One of three wrist motors on a robot arm drives its shaft through a bellows coupling, and this part carries that motor at the right distance behind a mounting plate. With z = 0 on the plate's rear face, the plate has a 50 mm pilot bore and four M5 threads on an 80 mm circle, and the driven shaft ends at z = -2; the motor has a 72 mm square flange, the same bolt circle, a 50 mm pilot 2.5 mm high and a shaft 36 mm long. The coupling is 28 mm across and reaches from z = -12 to 20, and a key must get at its motor-side clamp screw at z = 16, 9 mm off the axis; equal motors stand 80 mm away on both sides along x and shift by 0.75 mm, and peak torque is 3 N m.

The length follows from the shafts. At 36 mm the motor's shaft ends level with the plate, 2 mm short of the driven shaft; a spacer of 34 mm would let them touch.

Both ends centre on 50 mm: a 3 mm lip enters the plate, and a 3 mm recess takes the motor. A 40 mm bore between them clears the coupling by 6 mm all round. Four long screws pass through motor and spacer into the plate, so the spacer needs no threads for them.

Outside it is 72 mm square like the motor, which keeps 8 mm to each neighbour, or 7.25 when one is shifted. Those sides are blocked, so the key's port, a tapped M8 hole that a plug closes, opens on a free side.

The load is small and the shape is a block, so it is milled from aluminium plate in two clampings, with the port drilled from the side.

The model, in FreeCAD:

```python
"""Motor spacer."""

import FreeCAD as App
import Part
from FreeCAD import Vector

CLEAR = {3: 3.4, 4: 4.5, 5: 5.5, 6: 6.6, 8: 9, 10: 11, 12: 13, 16: 18}
LEAD_IN = 0.5
PILOT = 3
MOTOR = {
    "large": dict(width=104, length=160, pilot=80, lip=5, circle=115, screw=8, shaft=19, stub=30, cap=17, sockets=((0, 135), (0, 85))),
    "medium": dict(width=86, length=160, pilot=70, lip=5, circle=100, screw=6, shaft=14, stub=30, cap=17, sockets=((0, 137), (0, 91))),
    "small": dict(width=72, length=150, pilot=50, lip=2.5, circle=80, screw=5, shaft=14, stub=36, cap=8, sockets=((-16, 50), (16, 50)))}
SPACER_LENGTH = 36


def up(z):
    return App.Placement(Vector(0, 0, z), App.Rotation())


def spin(angle):
    return App.Placement(Vector(), App.Rotation(Vector(0, 0, 1), angle))


def bolt_circle(place, d, count, start=0):
    """Places on a circle, evenly spaced."""
    across = App.Placement(Vector(d / 2, 0, 0), App.Rotation())
    return [place * spin(start + 360 * k / count) * across for k in range(count)]


def bored(shape, places, d, depth, lead=0):
    """Flat-bottomed or through holes, going down from each place."""
    tool = Part.makeCylinder(d / 2, depth - lead, Vector(0, 0, -depth))
    if lead:
        tool = tool.fuse(Part.makeCone(d / 2, d / 2 + lead, lead, Vector(0, 0, -lead)))
    for p in places:
        shape = shape.cut(tool.transformed(p.toMatrix()))
    return shape


def motor_holes(place, size):
    return bolt_circle(place, MOTOR[size]["circle"], 4, 45)


ACCESS_AT = App.Placement(Vector(9, MOTOR["small"]["width"] / 2, 16), App.Rotation(Vector(1, 0, 0), -90))  # for the key to the coupling's rear clamp, which frees the motor from its shaft

m = MOTOR["small"]
width = m["width"]
spacer = Part.makeBox(width, width, SPACER_LENGTH, Vector(-width / 2, -width / 2, 0))
upright = [e for e in spacer.Edges if e.BoundBox.ZLength > SPACER_LENGTH / 2]
spacer = spacer.makeFillet(7, upright)
spacer = spacer.fuse(Part.makeCylinder((m["pilot"] - 0.04) / 2, PILOT, Vector(0, 0, -PILOT)))
spacer = bored(spacer, [up(SPACER_LENGTH)], 40, SPACER_LENGTH + PILOT)
spacer = bored(spacer, [up(SPACER_LENGTH)], m["pilot"], PILOT, lead=LEAD_IN)
spacer = bored(spacer, motor_holes(up(SPACER_LENGTH), "small"), CLEAR[5], SPACER_LENGTH)
spacer = bored(spacer, [ACCESS_AT], 8, 22)

result = spacer.removeSplitter()
Part.show(result)
```
